An axial fan at the back of a motor needs a duct round its blades. Distances run forward from the front face of the fan plate; sizes in mm.
- Fan: 200 outside, blades from about 19 to 51, hub nose at 60, 2,700 rpm.
- Fan plate: round opening of 206 at 0, where the duct is joined on.
- Finger grille: a disc 209 across and 2.3 thick closes the duct's front end.
- Encoder cap: its back stands at 88, and air must get between it and the grille.
- Fan lead: 5 thick, leaves through the duct's wall at 9, at 45° up to one side, in a rubber grommet for a 10 hole.
- Coolant mist; 400 a year.

A plain cylinder is enough, so it is made from a strip: 1.52 mm DC01, about 652 mm long, laser-cut, rolled and welded at its seam. The grommet's 10 mm hole is cut while the strip is flat. A spun or drawn ring would need a tool. Bare DC01 would rust in the coolant mist, so the ring is powder-coated together with the fan plate, after welding.

The bore is 206 mm, the same as the plate's opening, so there is no step in the air's way. It leaves 3 mm round the blades.

The length of 68 mm covers the blades at both ends. It keeps the grille 8 mm clear of the hub's nose and 17 mm from the blades, and still leaves nearly 18 mm between grille and encoder cap for the air. The seam lies at the bottom, away from the lead's hole.

The part in build123d (millimetres):

```python
"""Fan ring.

z = 0 is the duct's front end, at the grille; z runs back to the fan plate at 68, and y points up.
FAN_PLATE_AT and FAN_LEAD_AT are distances behind the motor's flange face.
"""

from build123d import *

SHEET_T = 1.52
FAN_PLATE_AT = 558
FAN_RING_D = 206
FAN_RING_L = 68
FAN_RING_GAP = 0.4
FAN_LEAD_AT = 549
FAN_LEAD_ANGLE = 45
RING_GROMMET_HOLE = 10


def radial(x, y, z, way=1):
    """A place whose own z points up (way 1) or down (way -1) across the motor's axis."""
    return Location((x, y, z), (-90 * way, 0, 0))


with BuildPart() as ring:
    with BuildSketch():
        Circle(FAN_RING_D / 2 + SHEET_T)
        Circle(FAN_RING_D / 2, mode=Mode.SUBTRACT)
        Rectangle(FAN_RING_GAP, FAN_RING_D, align=(Align.CENTER, Align.MAX), mode=Mode.SUBTRACT)  # welded seam
    extrude(amount=FAN_RING_L)
    with Locations(Rot(0, 0, FAN_LEAD_ANGLE - 90) * radial(0, FAN_RING_D / 2, FAN_LEAD_AT - FAN_PLATE_AT + FAN_RING_L)):
        Hole(RING_GROMMET_HOLE / 2, 5)

result = ring.part
```
